Ink reaches a coating die through a thin tube. This part connects that tube to the feed hole in the die's flat front face. The feed hole's mouth is the datum.

- Feed hole: 2.5 mm across, level, square to the face.
- The die has M4 threads 9 mm left and right of it; screws may enter 5.5 mm.
- The tube comes from above with a 1/4-28 flat-bottom fitting, which needs a port 6 mm deep.
- Pressure is 3 bar in use and 6 bar if the line blocks.
- The inks contain strong solvents such as DMF. The part is taken off and washed often.
- It should hold as little ink as possible.
- The die's top edge is 31 mm above the datum; leave it free.
- Make 60 a year.

Solvent and frequent washing call for 316L, milled from bar and passivated. The ink turns from down to level, so two short drillings meet inside: 1.6 mm from the port and 2 mm to the die. Together they hold only a few hundredths of a millilitre.

The block is 28 x 18 x 15 mm. Its top lies 11 mm above the feed hole, so 5 mm of metal remains between the port's floor and the level bore's axis. The port stands midway in the 15 mm depth.

A 3 x 1.5 mm O-ring of FFKM seals on the die's face; DMF would swell NBR or FKM. Its seat is 6.2 mm across and 1.2 mm deep, which squeezes the cord by 20%. At 6 bar the ink pushes with 0.6 x 30 mm² = 18 N, little for two M4 screws.

Their heads are sunk 4.5 mm, so M4 x 16 screws enter the die by 5.5 mm. The sealing face and O-ring seat are cut in one holding.

CAD program (build123d, mm):

```python
"""Inlet block."""

import math
from dataclasses import dataclass
from functools import cache
from build123d import *

RIGHT = Vector(1, 0, 0)
BACK, FRONT = Vector(0, 1, 0), Vector(0, -1, 0)
UP, DOWN = Vector(0, 0, 1), Vector(0, 0, -1)
ORIGIN = (0, 0, 0)
CUT = Mode.SUBTRACT
CAP = "ISO4762"
BUTTON = "ISO7380"
SUNK = "ISO10642"
CLEARANCE = {2.5: 2.9, 3: 3.4, 4: 4.5, 5: 5.5, 6: 6.6, 8: 9}
COUNTERBORE = {2.5: 5, 3: 6, 4: 8, 5: 10, 6: 11, 8: 14}
CAP_HEAD = {2.5: (4.5, 2), 3: (5.5, 2.5), 4: (7, 3), 5: (8.5, 4), 6: (10, 5), 8: (13, 6)}  # across, key
BUTTON_HEAD = {3: (5.7, 2), 4: (7.6, 2.5), 5: (9.5, 3)}
INK_PORT = 6.35
INK_PORT_DEPTH = 6
INK_BORE = 1.6
DIE_X = -112  # the die's middle in the machine
LIP_Z = 393
FACE_Y = -41
FEED_H = 39
FEED_W, FEED_T, FEED_BELOW, FEED_ABOVE, FEED_HOLES = 28, 15, 7, 11, 18
FEED_RING, FEED_CORD = 3, 1.5
INLET_BORE = 2
FEED_SEAT = FEED_RING + 2 * FEED_CORD + 0.2


def about(middle, size):
    """The two ends of a size that is centred on middle."""
    return middle - size / 2, middle + size / 2


def polar(radius, angle):
    return radius * math.cos(math.radians(angle)), radius * math.sin(math.radians(angle))


def circle_of(diameter, angles=(45, 135, 225, 315)):
    return [polar(diameter / 2, a) for a in angles]


def facing(point, way, across=None):
    """A place whose z axis points along way."""
    return Plane(origin=point, z_dir=way, x_dir=across or (BACK if abs(way.X) > 0.5 else RIGHT)).location


def boss(points, way, diameter, length, mode=Mode.ADD):
    with Locations(*[facing(p, way) for p in points]):
        Cylinder(diameter / 2, length, align=(Align.CENTER, Align.CENTER, Align.MIN), mode=mode)


def bore(points, way, diameter, depth):
    boss(points, way, diameter, depth, CUT)


def outline(*corners):
    """A sketch through corners (u, v), rounded where a radius follows."""
    with BuildSketch(mode=Mode.PRIVATE) as shape:
        Polygon(*[c[:2] for c in corners], align=None)
        for u, v, radius in (c for c in corners if len(c) == 3):
            fillet(shape.vertices().sort_by_distance((u, v, 0))[0], radius)
    return shape.sketch


def window(u, v, radius):
    return outline((u[0], v[0], radius), (u[1], v[0], radius), (u[1], v[1], radius), (u[0], v[1], radius))


def hexagon(flats):
    return outline(*circle_of(flats / math.cos(math.radians(30)), range(0, 360, 60)))


def prism(sketch, axis, span, mode=Mode.ADD):
    """Extrudes a sketch along "X" (drawn in y, z), "Y" (x, z) or "Z" (x, y)."""
    plane, way = {"X": (Plane.YZ, RIGHT), "Y": (Plane.XZ, BACK), "Z": (Plane.XY, UP)}[axis]
    extrude(Pos(way * min(span)) * (plane * sketch), amount=abs(span[1] - span[0]), dir=way, mode=mode)


def turned(*corners, mode=Mode.ADD):
    """Revolves corners (radius, z) about z."""
    revolve(Plane.XZ * outline(*corners), Axis.Z, mode=mode)


@dataclass
class Screws:
    """Like screws that do one job: the way their shanks point, and the seats of their heads in the machine."""
    name: str
    standard: str
    d: float
    length: float
    way: Vector
    seats: list

    def seen_from(self, at):
        """Seats and way in the coordinates of the piece that lies at this place."""
        plane = Plane(at)
        return [plane.to_local_coords(Vector(p)) for p in self.seats], plane.to_local_coords(plane.origin + self.way)

    def copies(self):
        return [facing(p, -self.way) * make_screw(self.standard, self.d, self.length) for p in self.seats]

    @property
    def names(self):
        return [f"{self.name}-{k + 1}" for k in range(len(self.seats))]


def clearance_holes(at, *sets):
    for screws in sets:
        seats, way = screws.seen_from(at)
        bore(seats, way, CLEARANCE[screws.d], screws.length)
        if screws.standard == SUNK:
            with Locations(*[facing(p, way) for p in seats]):
                Cone(1.12 * screws.d, screws.d / 2, 0.62 * screws.d, align=(Align.CENTER, Align.CENTER, Align.MIN), mode=CUT)


def counterbored_holes(at, *sets, deep=100):
    clearance_holes(at, *sets)
    for screws in sets:
        seats, way = screws.seen_from(at)
        bore(seats, -way, COUNTERBORE[screws.d], deep)


AT_FEED = Pos(DIE_X, FACE_Y, LIP_Z + FEED_H)
FEED_SCREWS = Screws("Inlet block screw", CAP, 4, 16, BACK, [(x, FACE_Y - FEED_T + 4.5, LIP_Z + FEED_H) for x in about(DIE_X, FEED_HOLES)])


@cache
def make_screw(standard, d, length):
    r, lead = d / 2, min(0.12 * d, 0.6)
    shank = [(0, -length), (r - lead, -length), (r, lead - length)]
    with BuildPart() as screw:
        if standard == CAP:
            (head, key), top = CAP_HEAD[d], d
            turned(*shank, (r, 0), (head / 2, 0), (head / 2, 0.9 * top), (0.45 * head, top), (0, top))
        elif standard == BUTTON:
            (head, key), top = BUTTON_HEAD[d], 0.55 * d
            with BuildSketch(Plane.XZ):
                with BuildLine():
                    Polyline((0.62 * key, top), (0, top), *shank, (r, 0), (head / 2, 0), (head / 2, 0.15 * top))
                    RadiusArc((0.62 * key, top), (head / 2, 0.15 * top), 0.55 * head)
                make_face()
            revolve(axis=Axis.Z)
        elif standard == SUNK:
            key, top = BUTTON_HEAD[d][1], 0
            turned(*shank, (r, -0.62 * d), (1.12 * d, 0), (0, 0))
        else:
            key, top = d / 2, 0
            turned(*shank, (r, 0), (0, 0))
        prism(hexagon(key), "Z", (top - d * (0.55 if standard == CAP else 0.35), top), CUT)
    return screw.part


with BuildPart() as inlet:
    prism(window(about(0, FEED_W), (-FEED_BELOW, FEED_ABOVE), 1), "Y", (-FEED_T, 0))
    bore([(0, -FEED_T / 2, FEED_ABOVE)], DOWN, INK_PORT, INK_PORT_DEPTH)  # 1/4-28 flat bottom
    bore([(0, -FEED_T / 2, FEED_ABOVE)], DOWN, INK_BORE, FEED_ABOVE)
    bore([ORIGIN], FRONT, INLET_BORE, FEED_T / 2 + 1.5)
    bore([ORIGIN], FRONT, FEED_SEAT, 0.8 * FEED_CORD)
    counterbored_holes(AT_FEED, FEED_SCREWS)

result = inlet.part
```
